A pump's connecting rod has a split big end so that it can be fitted round a 40 mm crank pin, and this part is the removable half. From the pin's centre, two M8 bolts stand 27 mm to either side; each has a 2 mm lock washer of 14.8 mm diameter under its head. One of the rod's lugs meets the split flat. The other has a ridge centred on its bolt, with flanks that rise 4 mm in 7 and a crest cut off at 2.5 mm. The pin is 25.4 mm wide between webs with R2 fillets. Pressure loads the rod's half; the cap sees pulls below 0.5 kN, at 1,180 rpm in oil that it should help to splash. The yearly need is 9,000.

The load is light, so the cap's real task is to return to exactly the place where it was bored. One lug is flat and the other has a vee that seats on the flanks of the rod's ridge. Turned round, the cap won't close. The vee's root is rounded to R5 and lies about 0.7 mm beyond the crest, so only the flanks touch.

It is die-cast in A380, which runs directly on the pin. After the split is milled and the holes are drilled, the cap is bolted to its rod and both are bored to 40.06 mm. They stay a pair. The bore is eased at the split so that no edge scrapes the pin.

The cap is 25 mm wide, with 2.5 mm chamfers that clear the fillets. Spot faces of 18.5 mm take the washers, on lugs 16 mm thick. Two fins splash oil and give the vise a hold, and a 4 mm hole lets oil into the bearing.

CAD program (CadQuery, mm):

```python
"""Rod cap. It is bored bolted to its rod, and the two are marked and stay a pair."""

import cadquery as cq

CAST_STOCK = 0.6
CRANK_PIN_D = 40
CRANK_FILLET = 2
BIG_END_D = 52
BIG_END_W = 25
BIG_BORE = CRANK_PIN_D + 0.06
BIG_CHAMFER = CRANK_FILLET + 0.5
VEE_H, VEE_HALF, VEE_ROOT_R, SPLIT_RELIEF = 4, 7, 5, 0.3  # the vee that locates the cap
ROD_BOLTS = (-27, 27)
CAP_LUG = 16
LUG_W = 16
FIN_X, FIN_L, FIN_T, FIN_REACH = 8.5, 8, 7, 42.5  # fins that splash the oil, and by which the big end is held for boring
CAP_HOLE_D, CAP_SPOT_D, OIL_HOLE_D = 8.4, 18.5, 4


def rounded(width, height, corner):
    return cq.Sketch().rect(width, height).vertices().fillet(corner)


def parted(sketch, depth, angle, edge=0):
    """A sketch drawn out to both sides of the parting plane with draft, and rounded at its far edges."""
    half = cq.Workplane("XY").placeSketch(sketch).extrude(depth, taper=angle)
    if edge:
        half = half.faces(">Z").edges().fillet(edge)
    return half.union(half.mirror("XY"))


def cast_big_end(lug):
    """A big end with its two bolt lugs and its fins."""
    lug_end = ROD_BOLTS[1] + VEE_HALF
    eye = parted(cq.Sketch().circle(BIG_END_D / 2), BIG_END_W / 2, 1.5)
    lugs = parted(rounded(2 * (lug + CAST_STOCK), 2 * lug_end, 1.5), LUG_W / 2, 1.5, 1)
    fins = parted(rounded(FIN_L, 2 * FIN_REACH, 1.5), FIN_T / 2, 1.5, 1).translate((FIN_X, 0, 0))

    # the seams where the fins leave the ends of the lugs
    def on_seam(edge):
        centre = edge.Center()
        return abs(abs(centre.y) - lug_end) < 0.2 and abs(centre.x - FIN_X) < FIN_L / 2 + 0.1

    lugs = lugs.union(fins).edges().filter(on_seam).fillet(0.8)
    return eye.union(lugs)


VEE_REACH = VEE_HALF + 0.5
VEE_FOOT = VEE_H * (VEE_REACH / VEE_HALF - 1)
# the split as points (x, y): a vee across the lug on one side, and a flat across the other
CAP_SPLIT = [
    (-VEE_FOOT, ROD_BOLTS[0] - VEE_REACH),
    (VEE_H, ROD_BOLTS[0]),
    (-VEE_FOOT, ROD_BOLTS[0] + VEE_REACH),
    (0, ROD_BOLTS[1] - VEE_REACH),
    (0, ROD_BOLTS[1] + VEE_REACH),
]
SPLIT_RELIEFS = [(0, side * (BIG_BORE / 2 + SPLIT_RELIEF - VEE_ROOT_R)) for side in (-1, 1)]

beyond_split = (
    cq.Workplane("XY")
    .polyline([*CAP_SPLIT, (-50, CAP_SPLIT[-1][1]), (-50, CAP_SPLIT[0][1])])
    .close()
    .extrude(BIG_END_W, both=True)
    .edges(">X")
    .fillet(VEE_ROOT_R)
)

# the big end's chamfers clear the crank's fillets
bore = (
    cq.Workplane("XZ")
    .polyline([
        (0, -BIG_END_W / 2),
        (BIG_BORE / 2 + BIG_CHAMFER, -BIG_END_W / 2),
        (BIG_BORE / 2, -BIG_END_W / 2 + BIG_CHAMFER),
        (BIG_BORE / 2, BIG_END_W / 2 - BIG_CHAMFER),
        (BIG_BORE / 2 + BIG_CHAMFER, BIG_END_W / 2),
        (0, BIG_END_W / 2),
    ])
    .close()
    .revolve(360, (0, 0), (0, 1))
)

# the bore is relieved at the split, so that no edge scrapes the pin
reliefs = cq.Workplane("XY").pushPoints(SPLIT_RELIEFS).circle(VEE_ROOT_R).extrude(BIG_END_W, both=True)

cap = cast_big_end(CAP_LUG).cut(bore).cut(beyond_split).cut(reliefs)

crown = cq.Workplane("YZ", origin=(BIG_END_D / 2, 0, 0))
cap = (
    cap.copyWorkplane(crown)
    .pushPoints([(y, 0) for y in ROD_BOLTS])
    .cboreHole(CAP_HOLE_D, CAP_SPOT_D, BIG_END_D / 2 - CAP_LUG)
)
cap = cap.copyWorkplane(crown).hole(OIL_HOLE_D)

result = cap
```
